- A fixed axle on which an idler gear of a lifting drive turns.
- Datum: outer face of the steel wall that carries it, 12.7 mm thick.
- Wall: a recess 30 mm across and 2.5 mm deep, with an M10 thread through its middle; M10 x 35 cap screw from outside.
- Gear: from 0.2 to 29.2 mm off the wall, with a bore of 37 mm. A drawn cup needle bearing 30 x 37 x 20 is pressed into it, and the needles run directly on this part.
- The part must also keep the gear from moving outward.
- Radial load: 9 kN in a normal lift, 12 kN in jolts, 15.2 mm from the wall.
- Motion: less than a third of a turn at about 10 rpm. Greased, dry store.
- Yearly need: 1,200.

Since the needles have no inner ring, the stud is their race and must be hard and smooth. I turn it from 16MnCr5, case harden it and grind the journal to 30 mm. The core stays tough under jolts.

At the wall 12 kN × 15.2 mm = 182 N m bends a 30 mm section with an 11 mm hole, which gives 70 MPa. The lower 2.5 mm sits in the wall's recess, so the recess places the stud and takes the side load, not the screw.

A head 43 mm across and 3 mm thick starts 29.5 mm off the wall and leaves the gear 0.5 mm of end play in all. A small cone under the head avoids a sharp corner. The screw head is sunk to 22.5 mm off the wall, so an M10 x 35 reaches 12.5 mm into the wall, almost its full thickness.

The model, in build123d:

```python
"""Gear stud. The needles run on its hardened and ground journal."""

import math
from build123d import *

STUD_RECESS = 2.5
STUD_HEAD = 3
STUD_JOURNAL = 29.5
NEEDLE_BEARING_BORE = 30  # shaft diameter, inside the needles
STUD_D = NEEDLE_BEARING_BORE
IDLER_BOSS = 43
CLEAR = {3: 3.4, 4: 4.5, 5: 5.5, 6: 6.6, 8: 9, 10: 11, 12: 13.5}
HEAD = {3: 5.5, 4: 7, 5: 8.5, 6: 10, 8: 13, 10: 16, 12: 18}  # ISO 4762
LEAD = 0.5  # lead-in chamfer
GRIP = 0.01


def broken(points):
    """An outline in which a third number chamfers that corner."""
    out = []
    for before, (x, y, *cut), after in zip(points[-1:] + points, points, points[1:] + points[:1]):
        for other in (before, after) if cut else ():
            share = cut[0] / math.dist((x, y), other[:2])
            out.append((x + (other[0] - x) * share, y + (other[1] - y) * share))
        out += [] if cut else [(x, y)]
    return out


def half_section(points):
    """The sketch of a turned piece about Z, from diameters and heights."""
    with BuildSketch(Plane.XZ, mode=Mode.PRIVATE) as section:
        Polygon(*broken([(d / 2, *rest) for d, *rest in points]), align=None)
    return section.sketch


def stud_outside(d, head, journal, *root):
    return [(head, journal + STUD_HEAD, LEAD), (head, journal), (d, journal, *root), (d, -STUD_RECESS, LEAD)]


STUD_SEAT = 22.5
STUD_ROOT = 1.5
STUD_SECTION = [(HEAD[10] + 2, STUD_JOURNAL + STUD_HEAD), *stud_outside(STUD_D - GRIP, IDLER_BOSS, STUD_JOURNAL, STUD_ROOT), (CLEAR[10], -STUD_RECESS), (CLEAR[10], STUD_SEAT), (HEAD[10] + 2, STUD_SEAT)]

with BuildPart() as stud:
    revolve(half_section(STUD_SECTION), Axis.Z)

result = stud.part
```
